- Carries the rear hinge of an AGV wheel's two swing arms below a turning frame plate. Datum: hinge axis, mid-width.
- Plate underside: 135 mm above. M8 screws come down 20 and 48 mm forward at ±16 mm, and 72 and 200 mm forward at ±10 mm; two 6 mm dowels 34 mm forward at ±18 mm.
- The plate hangs from a 155 mm ring centred 136 mm forward.
- Hinge: two lined bushes, 23 mm outside, 20 mm long behind flanges 30 × 1.5 mm. The arms' inner faces stand at ±29 mm.
- Wheel: 200 mm diameter, 55 mm wide, axle 136 mm forward and up to 4.2 mm above the hinge axis.
- Load: up to about 12 kN on one bush, mostly from 2,000 N sideways at the floor.
- Yearly need: 400.

The screw pattern spans the ring, so I let the block do so too. A nose runs forward over the tyre and is bolted on both sides of the ring. Without it, the hinge's moment would enter the plate at the rear edge alone.

The nose thickens from 20 mm at its tip to 26 mm where it meets the leg, and still clears the highest tyre by over 7 mm. The leg is about 37 mm deep at its waist. A sideways 2,000 N at the floor, 172 mm lower, bends it to only some 19 MPa, so S355 is enough.

Width is 54.6 mm: the arms' 58 mm less two flanges and 0.2 mm of play a side. An eye of 38 mm leaves 7.5 mm round the bushes.

Thick plate is flame-cut to this side view, and its sides and top are milled. The pivot is bored right through in one set-up, so both bushes line up.

CAD program (FreeCAD, mm):

```python
"""Hinge block. The pivot is the y axis."""

import math
import FreeCAD as App
import Part
from FreeCAD import Vector

EDGE = 0.5
PRESS_FIT = 0.02
PITCH = {4: 0.7, 5: 0.8, 6: 1, 8: 1.25, 10: 1.5}
TAP_DRILL = {4: 3.3, 5: 4.2, 6: 5, 8: 6.8}
DRILL_POINT = 140
DOWEL_D, DOWEL_L = 6, 16
DOWEL_TIGHT = DOWEL_D - PRESS_FIT
PLATE_TOP, PLATE_T = 250, 10
PLATE_UNDER = PLATE_TOP - PLATE_T
BLOCK_SCREWS = [(x, y) for x in (88, 116) for y in (-16, 16)]
KNEE_SCREWS, NOSE_SCREWS = ([(x, y) for y in (-10, 10)] for x in (64, -64))  # under the inner ring
BLOCK_DOWELS = [(102, -18), (102, 18)]
BLOCK_M = 8
ARM_IN = 29
ARM_REACH = 136
PIVOT_X = ARM_REACH
PIVOT_Z = 105
BUSH_OD = 23
BUSH_FLANGE_T = 1.5
END_PLAY = 0.2  # a side
BLOCK_W = 2 * (ARM_IN - BUSH_FLANGE_T - END_PLAY)
BLOCK_KNEE, BLOCK_REAR, BLOCK_HEAD, BLOCK_EYE, BLOCK_BLEND = 72, 126, 26, 38, 12
BLOCK_FRONT, BLOCK_NOSE_T = -76, 20  # its nose runs under the plate, and takes the hinge's moment to both sides of the ring
BLOCK_WAIST, BLOCK_WAIST_Z = 104, 172


def polar(radius, angle):
    return radius * math.cos(math.radians(angle)), radius * math.sin(math.radians(angle))


BLOCK_THREAD = 18


def drilled_depth(size, thread):
    return thread + 3 * PITCH[size]


def blind_hole(diameter, depth, thread, thread_depth):
    """A drilled hole from z = 0 downward with its point, and its thread at the major diameter."""
    point = diameter / 2 / math.tan(math.radians(DRILL_POINT / 2))
    mouth = Part.makeCylinder(thread / 2, thread_depth, Vector(0, 0, -thread_depth))
    drilled = Part.makeCylinder(diameter / 2, depth - thread_depth, Vector(0, 0, -depth))
    tip = Part.makeCone(0, diameter / 2, point, Vector(0, 0, -depth - point))
    return mouth.multiFuse([drilled, tip])


def tapped_hole(size, thread):
    return blind_hole(TAP_DRILL[size], drilled_depth(size, thread), size, thread)


def reamer_pilot(diameter):
    return round(2 * diameter) / 2 - (0.2 if diameter < 13 else 0.5)


def reamed_hole(diameter, depth):
    return blind_hole(reamer_pilot(diameter), depth + 1, diameter, depth)


def at_height(spots, z):
    return [Vector(x, y, z) for x, y in spots]


def block_body():
    """The hinge block without its holes; the origin is the pivot."""
    top, eye = PLATE_UNDER - PIVOT_Z, BLOCK_EYE / 2
    front, rear, waist = BLOCK_FRONT - PIVOT_X, BLOCK_REAR - PIVOT_X, (BLOCK_WAIST - PIVOT_X, BLOCK_WAIST_Z - PIVOT_Z)

    def touching(point, side):
        return polar(eye, math.degrees(math.atan2(point[1], point[0]) + side * math.acos(eye / math.hypot(*point))))

    corners = [
        touching(waist, 1),
        waist,
        (BLOCK_KNEE - PIVOT_X, top - BLOCK_HEAD),
        (front, top - BLOCK_NOSE_T),
        (front, top),
        (rear, top),
        touching((rear, top), -1),
    ]
    points = [Vector(x, -BLOCK_W / 2, z) for x, z in corners]
    arc = Part.Arc(points[-1], Vector(0, -BLOCK_W / 2, -eye), points[0]).toShape()
    side = Part.Face(Part.Wire(Part.makePolygon(points).Edges + [arc]))
    body = side.extrude(Vector(0, BLOCK_W, 0))

    # the edges across the block at the waist, the knee and the nose
    blends = [e for e in body.Edges if abs(e.CenterOfMass.y) < 1e-4 and eye < e.CenterOfMass.z < top - 1]
    return body.makeFillet(BLOCK_BLEND, blends)


def on_block(spots):
    return [(x - PIVOT_X, y) for x, y in spots]


# bore for the bushes, chamfered at both ends
holes = [Part.makeCylinder(BUSH_OD / 2, BLOCK_W + 2, Vector(0, -BLOCK_W / 2 - 1, 0), Vector(0, 1, 0))]
for side in (-1, 1):
    holes.append(Part.makeCone(BUSH_OD / 2 + EDGE, BUSH_OD / 2, EDGE, Vector(0, side * BLOCK_W / 2, 0), Vector(0, -side, 0)))

for spot in at_height(on_block(BLOCK_SCREWS + KNEE_SCREWS), PLATE_UNDER - PIVOT_Z):
    holes.append(tapped_hole(BLOCK_M, BLOCK_THREAD).translated(spot))
for spot in at_height(on_block(NOSE_SCREWS), 0):
    holes.append(Part.makeCylinder(BLOCK_M / 2, PLATE_UNDER, spot))
for spot in at_height(on_block(BLOCK_DOWELS), PLATE_UNDER - PIVOT_Z):
    holes.append(reamed_hole(DOWEL_TIGHT, DOWEL_L / 2).translated(spot))

result = block_body().cut(holes).removeSplitter()
Part.show(result)
```
